Motor power, signals, gas and air enter a welding robot through one plate, which closes a steel box, 160 x 80 mm, on the back of its base. Positions count from the plate's middle, Y to the left seen from outside, Z up. Two rectangular sockets stand at Y −48 and Y 6; their bodies are 25 and 15 mm wide and 45 mm high, with M4 screws 24 and 14 mm apart across and 58 mm apart in height. A 20 mm round socket sits at Y 52, Z 13, and two 10 mm hose fittings at Y 34 and 57, Z −19. A clamp behind the plate holds the cables against pull, on M5 screws at Y −21 and 27, Z −2. The base has M5 threads at Y ±71, Z ±31. Plugs are pushed and pulled by hand in a dusty shop; 1,500 a year.

It is a flat panel full of openings, so it is laser-cut from S235 in one pass, then tapped, tumbled and painted.

The sheet is 4 mm thick. That gives the sockets' eight M4 screws almost six turns of thread, so no nuts are needed behind the panel, and it stiffens the plate against the push of a plug.

The two windows are 26 x 46 and 16 x 46 mm, which leaves each socket body 0.5 mm all round. Round openings of 20.4 and 10.4 mm pass the other threads, whose nuts clamp from inside.

Four holes at the corners let long M5 screws go through plate and box into the base. Two more carry the cable clamp, so plate, sockets and clamped cables come off as one unit. The outline has the box's size, with 6 mm corners.

The socket at Y −48 brings in 240 V, and an unbroken coat of paint would leave the plate without a sure earth. So a ring of 12 mm diameter round each of the two corner holes at Y 71 is masked from the paint on the outside, and a 10 mm toothed washer under each screw's head bites into the bare steel. These two screws carry a fault's current into the earthed base, so they go in without threadlocker, which could insulate their threads; the washers' teeth are there for contact, and what keeps the screws tight is their stretch over the 41 mm of plate and box that they clamp, eight times their diameter. A dab of paint round each washer, once its screw is tight, keeps out rust and dust.

The model, in CadQuery:

```python
"""Connector plate, drawn in its place on the robot.

X points forward and Z up from the middle of the base's foot, at floor level.
The plate's middle lies at Y 0, Z 166; its outer face, at X -159, looks to -X.
"""

import cadquery as cq

BASE_REAR = -118
BOX_W = 160
BOX_H = 80
BOX_D = 37
BOX_WALL = 3
BOX_Z = 166
PLATE_T = 4
POWER_SOCKET_Y = -48
SIGNAL_SOCKET_Y = 6
CLEARANCE = {2.5: 2.9, 3: 3.4, 4: 4.5, 5: 5.5, 6: 6.6, 8: 9, 10: 11, 16: 18}

# Outer face of the plate: local x runs along Y, local y along Z, from the plate's middle
PLATE = cq.Workplane("YZ", origin=(BASE_REAR - BOX_D - PLATE_T, 0, BOX_Z))
# The two plate screws at Y 71 earth the plate: outside, a 12 mm ring round each hole stays free of paint, under a toothed washer
PLATE_SCREWS = [(y, z) for y in (-71, 71) for z in (-31, 31)]
SOCKETS = {"Power socket": (POWER_SOCKET_Y, 33), "Signal socket": (SIGNAL_SOCKET_Y, 23)}  # place and width: neither takes the other's plug
SOCKET_SCREWS = [(y + s * (w / 2 - 4.5), z) for y, w in SOCKETS.values() for s in (-1, 1) for z in (-29, 29)]
TRUNK_SCREWS = [(-21, -2), (27, -2)]
USER_SOCKET, GAS_INLET, AIR_INLET = (52, 13), (34, -19), (57, -19)


def holes(spots, d):
    return PLATE.pushPoints(spots).circle(d / 2).extrude(PLATE_T)


result = PLATE.rect(BOX_W, BOX_H).extrude(PLATE_T).edges("|X").fillet(2 * BOX_WALL)

# socket windows
for y, w in SOCKETS.values():
    result = result.cut(PLATE.center(y, 0).rect(w - 7, 46).extrude(PLATE_T).edges("|X").fillet(3))

result = (
    result
    .cut(holes(PLATE_SCREWS + TRUNK_SCREWS, CLEARANCE[5]))
    .cut(holes(SOCKET_SCREWS, 4))  # tapped M4
    .cut(holes([USER_SOCKET], 20.4))
    .cut(holes([GAS_INLET, AIR_INLET], 10.4))
)
```
